The rig's front connector sits on the outer face of the left floor beam, at shin height, and stands 50 mm out. I want something solid just behind it that a foot or a trolley coming from the rear meets first.

Take the beam's outer face and the connector's rear edge as datum. The beam is slotted profile, 80 mm high, with slots 20 and 60 mm above its lower edge. Start at least 3 mm behind the connector so that its housing can come off, and project no more than 100 mm, or people will trip over it. Someone will stand on it sooner or later: allow 120 kg at its tip. It rides up and down with the floor. Two a year.

A short stub of the beam's own 80 × 80 profile does this without a special piece. Sawn to 70 mm, it stands 20 mm farther out than the connector, starts 5 mm behind it, and lines up with the beam above and below.

Two of its four cores are tapped M8, across the diagonal, for connector screws whose heads run in the beam's slots. With 1,200 N at the tip the joint sees 1,200 × 0.07 = 84 Nm. Tipping about the lower edge, with screws 20 and 60 mm above it, the upper one takes 84,000 × 60 / (20² + 60²) = 1.26 kN, which is little for M8. The diagonal also keeps the stub from turning. The outer end stays plain for a bought end cap that covers the sawn edges.

The part in CadQuery (millimetres):

```python
"""Outrigger.

z runs outward from the beam's outer face. x (rearward) and y (up) start at the middle of the section, 45 mm behind the connector's rear edge.
The hole list is empty here, so the two M8 threads are not drawn: they go 18 mm deep from z = 0 into the cores at (-20, -20) and (20, 20).
"""

import cadquery as cq

GRID = 40
LIP, SLOT_DEPTH = 4.5, 12.5
SLOT = [(4.1, 0), (4.1, LIP), (10, LIP), (10, 7), (4.5, SLOT_DEPTH)]
CORE = 6.8
VOID = [(12, 27), (7, 32), (7, 36)]  # half width and distance from the node between four cells
OUTRIGGER_L = 70


def mirrored(half):
    """A whole outline from its right half."""
    return half + [(-u, v) for u, v in reversed(half)]


w, h, length = 80, 80, OUTRIGGER_L

slots = (
    cq.Workplane("XY")
    .pushPoints([(-GRID / 2, -h / 2), (GRID / 2, -h / 2)])
    .polyline(mirrored(SLOT)).close()
    .extrude(length)
) if False else None

slot = cq.Workplane("XY").polyline(mirrored(SLOT)).close().extrude(length)
void = (
    cq.Workplane("XY")
    .polyline(mirrored([(a, -b) for a, b in reversed(VOID)] + VOID)).close()
    .extrude(length)
)
cores = cq.Workplane("XY").rarray(GRID, GRID, 2, 2).circle(CORE / 2).extrude(length)

result = (
    cq.Workplane("XY")
    .rect(w, h)
    .extrude(length)
    .edges("|Z")
    .fillet(GRID / 10)
    .cut(cores)
    .cut(void.union(void.rotate((0, 0, 0), (0, 0, 1), 90)))
)
for k in range(4):
    for c in (-GRID / 2, GRID / 2):
        result = result.cut(slot.translate((c, -h / 2, 0)).rotate((0, 0, 0), (0, 0, 1), 90 * k))
```
